- One side of a spraying drone's landing gear: a front and a rear leg with their feet.
- Datum: ground level under the aircraft's middle; y forward, z up.
- Two sockets under the body, 22.2 mm bore, receive the legs. Each is a separate part, held up by one M6 screw from above. Their axes start at y = 214, z = 329 and y = -222, z = 391. They rake outward 16° in front and 22° behind, in one plane that leans inward 8° toward the top. Along each axis the bore begins at 24 mm, and a level M4 bolt crosses it squarely at 50 mm.
- Crossbars to the other side join at z = 154 in front and z = 236 behind. At each an M3 bolt crosses the leg, fore and aft, up to 3° out of the legs' plane.
- Rubber sleeves, 36 mm long and 17 mm in radius, go over the tube where it meets the ground.
- Feet about 0.5 m apart fore and aft.
- Worst landing: 890 N upward on one foot, nothing bent.
- Wet stubble, chemicals. 1,000 a year.

Both sockets lie in one plane, so a single tube can be leg, foot, skid, foot and leg, without a weld. Its legs spread by 16° + 22° = 38° and cannot slide into two fixed sockets, so the sockets go onto the legs first and are then screwed to the body. All six bends stay in that plane, which keeps the bending simple and the part the same for left and right.

The sockets set the 22 mm diameter. I choose 6061 with a 1.5 mm wall. The worst bend lies 72 mm from the foot's contact: 890 N × 72 mm / 464 mm³ = 138 MPa, against 240 MPa at yield.

Bends have a 50 mm radius. Their outer side stretches by 11 / 50 = 22%, more than hardened 6061 allows, so the tube is bent soft, just after solution treatment, and then aged to T6.

From the bend at the ground the tube climbs inward at 15°, in a straight length that takes the rubber sleeve. Between the feet it rises to about 120 mm. Holes for sockets and crossbars are drilled last, in a jig, where springback can no longer move them. The socket holes run both ways, to suit either side.

The part in FreeCAD (millimetres):

```python
"""Landing frame, drawn flat: x runs forward from the aircraft's middle, y from the ground up along the leaning plane."""

import math

import FreeCAD as App
import Part
from FreeCAD import Vector

FRONT_Z, REAR_Z = 360, 422  # arm axes; the step lets the folded arms pass each other
GAP, PLATE = 56, 3  # two plates and the room between them make a bulkhead
DECK = GAP / 2 + PLATE
LEG_SPLAY, LEG_D, LEG_WALL, LEG_BEND = 8, 22, 1.5, 50  # the tube cracks at a radius of 40


class Leg:
    def __init__(self, side, top_y, top_z, rake, bar_z, knee_y):
        self.side = side
        self.top_y = top_y
        self.top_z = top_z
        self.rake = rake
        self.bar_z = bar_z
        self.knee_y = knee_y


FRONT_LEG, REAR_LEG = Leg(1, 214, FRONT_Z - DECK, 16, 154, 98), Leg(-1, -222, REAR_Z - DECK, 22, 236, -148)
FOOT_LOW = 14
FOOT_RISE = 15
FOOT_RUN = 56
SKID_Z = 121
CUP_SOLID = 24
CUP_BOLT = 50
CLEAR = {3: 3.4, 4: 4.5, 5: 5.5, 6: 6.6}


def sin(angle):
    return math.sin(math.radians(angle))


def cos(angle):
    return math.cos(math.radians(angle))


def tan(angle):
    return math.tan(math.radians(angle))


def leg_point(leg, z):
    """The leg's centre line at height z, in its frame's plane."""
    return Vector(leg.top_y + leg.side * (leg.top_z - z) / cos(LEG_SPLAY) * tan(leg.rake), z / cos(LEG_SPLAY), 0)


def leg_down(leg):
    return Vector(leg.side * sin(leg.rake), -cos(leg.rake), 0)


def foot_line(leg):
    """Where the foot's bend ends, and the way on from there."""
    height = FOOT_LOW + LEG_BEND
    centre = Vector(leg_point(leg, height * cos(LEG_SPLAY)).x - leg.side * LEG_BEND / cos(leg.rake), height, 0)
    start = centre + Vector(-leg.side * sin(FOOT_RISE), -cos(FOOT_RISE), 0) * LEG_BEND
    return start, Vector(-leg.side * cos(FOOT_RISE), sin(FOOT_RISE), 0)


def leg_corners(leg):
    start, way = foot_line(leg)
    return [leg_point(leg, leg.top_z) + leg_down(leg) * CUP_SOLID,
            start - way * (LEG_BEND * tan((90 + leg.rake + FOOT_RISE) / 2)),
            start + way * FOOT_RUN, Vector(leg.knee_y, SKID_Z, 0)]


FRAME_CORNERS = leg_corners(REAR_LEG) + leg_corners(FRONT_LEG)[::-1]


def bent_path(points, radius):
    """A wire of straight runs through the points, with an arc at each corner."""
    edges = []
    start = points[0]
    for before, corner, after in zip(points, points[1:], points[2:]):
        way_in = (corner - before).normalize()
        way_out = (after - corner).normalize()
        half = way_in.getAngle(way_out) / 2
        setback = radius * math.tan(half)
        inward = (way_out - way_in).normalize()
        bend_start = corner - way_in * setback
        bend_middle = corner + inward * (radius / math.cos(half) - radius)
        bend_end = corner + way_out * setback
        edges.append(Part.LineSegment(start, bend_start).toShape())
        edges.append(Part.Arc(bend_start, bend_middle, bend_end).toShape())
        start = bend_end
    edges.append(Part.LineSegment(start, points[-1]).toShape())
    return Part.Wire(edges)


def cross_hole(centre, along, d):
    """A drill right through the tube, centred on its axis."""
    along = Vector(along).normalize()
    reach = LEG_D / 2 + 1
    return Part.makeCylinder(d / 2, 2 * reach, centre - along * reach, along)


def frame_holes():
    """Cross holes for the crossbars' bolts, and for those of the sockets on either side."""
    holes = []
    for leg in (FRONT_LEG, REAR_LEG):
        across = Vector(cos(leg.rake), leg.side * sin(leg.rake), 0)
        holes.append(cross_hole(leg_point(leg, leg.bar_z), across, 4.5))
        bolt = leg_point(leg, leg.top_z) + leg_down(leg) * CUP_BOLT
        for side in (1, -1):
            # the socket's bolt lies level in the aircraft, square to the leg
            up = Vector(0, cos(LEG_SPLAY), side * sin(LEG_SPLAY))
            holes.append(cross_hole(bolt, leg_down(leg).cross(up), CLEAR[4]))
    return holes


def swept_rod(path, r):
    circle = Part.Circle(FRAME_CORNERS[0], leg_down(REAR_LEG), r).toShape()
    return path.makePipeShell([Part.Wire([circle])], True, False)


path = bent_path(FRAME_CORNERS, LEG_BEND)
part = swept_rod(path, LEG_D / 2).cut(swept_rod(path, LEG_D / 2 - LEG_WALL))
for hole in frame_holes():
    part = part.cut(hole)

result = part
Part.show(result)
```
